Fishing pliers should open by themselves through 22° whenever the hand lets go, and this part drives them; we make 60,000 a year. It acts between two steel shanks, each 2.9 mm thick and lying in adjoining layers, with 1.2 mm holes 43.2 mm behind the pivot and 5.7 mm to either side of the centre line when shut. Between the shanks there is a clear space 8 mm wide from 25 to 45 mm behind the pivot, and nothing may stand more than 6.4 mm from the middle plane. It must give at least 35 N mm about the pivot when fully open and no more than 350 when shut, for 3,000 squeezes a season in salt water.

One piece of 0.8 mm stainless spring steel 302, formed on a wire machine, makes a coil with two bowed legs. The coil is 5.5 mm outside and floats in the 8 mm between the shanks. One leg runs over each outer face, and the whole spring stays within 4.6 mm of the middle plane.

It has 9.4 turns and is wound up by 98° when the pliers are shut. The coil's rate is 185,000 × 0.8⁴ / (64 × 4.7 × 9.4) = 27 N mm per radian, so it then carries about 46 N mm, or 915 MPa in the wire. Opening takes back 80° of that, so it still presses at the end. The legs flex too, so at the pivot I estimate 124 N mm shut and 41 open; the second figure is close to the limit and needs a test.

The ends go straight through their holes and swivel there. Each is then bent over by 50° into a short toe that keeps it in.

CAD program (CadQuery, mm):

```python
"""Spring."""

from math import cos, radians, sin
import cadquery as cq


def polar(length, angle):
    return cq.Vector(length * cos(radians(angle)), length * sin(radians(angle)), 0)


STRIP, GRIND = 3, 0.1  # strip, and what is ground off its inner face
PLATE = STRIP - GRIND
WIRE, COIL_R, COIL_X = 0.8, 2.35, 28.5
LEG_ANGLE = 23
LEG_R = 45
LEG_BOW = 19
COILS, LEG_Z, HOOK_R = 9.5 - LEG_ANGLE / 180, PLATE + 1.1, 1.2
LEG_ROOT = cq.Vector(COIL_X, 0, 0) + polar(COIL_R, 90 + LEG_ANGLE)
LEG_END = LEG_ROOT + polar(2 * LEG_R * sin(radians(LEG_BOW / 2)), LEG_ANGLE - LEG_BOW / 2)
HOOK_AT = LEG_END + polar(HOOK_R, LEG_ANGLE - LEG_BOW)
TOE_Z, TOE_ANGLE, TOE_L = 0.3, 50, 0.6  # each hook goes in straight, and its end is then bent over into a toe
TOE = cq.Plane(
    cq.Location(HOOK_AT.toTuple(), (0, 0, 1), LEG_ANGLE - LEG_BOW)
    * cq.Location((0, HOOK_R, TOE_Z), (1, 0, 0), TOE_ANGLE)
    * cq.Location((0, -HOOK_R, 0))
)
STRAIGHT_Z = TOE_Z - radians(TOE_ANGLE) * HOOK_R - TOE_L
toes_bent = True

coil = cq.Wire.makeHelix(
    2 * LEG_Z / COILS, LEG_Z, COIL_R, center=cq.Vector(COIL_X, 0, 0), lefthand=True
).Edges()[0]

# from the middle of the coil to the front hook, and the same turned over
leg_end = LEG_END + cq.Vector(0, 0, LEG_Z)
hook_end = HOOK_AT + cq.Vector(0, 0, LEG_Z - HOOK_R)
straight_end = HOOK_AT + cq.Vector(0, 0, TOE_Z if toes_bent else STRAIGHT_Z)
leg = cq.Edge.makeSpline(
    [coil.positionAt(1), leg_end], tangents=[coil.tangentAt(1), HOOK_AT - LEG_END]
)
hook = cq.Edge.makeTangentArc(leg_end, HOOK_AT - LEG_END, hook_end)
half = [coil, leg, hook, cq.Edge.makeLine(hook_end, straight_end)]
if toes_bent:
    half.append(cq.Edge.makeTangentArc(straight_end, cq.Vector(0, 0, -1), TOE.origin))
    half.append(cq.Edge.makeLine(TOE.origin, TOE.toWorldCoords((0, 0, -TOE_L))))
    tip = cq.Workplane(TOE).workplane(offset=-TOE_L)
else:
    tip = cq.Workplane("XY", origin=straight_end.toTuple())
turned = [edge.rotate(cq.Vector(0, 0, 0), cq.Vector(1, 0, 0), 180) for edge in half]
path = cq.Wire.assembleEdges(half + turned)

result = tip.circle(WIRE / 2).sweep(path, transition="transformed")
```
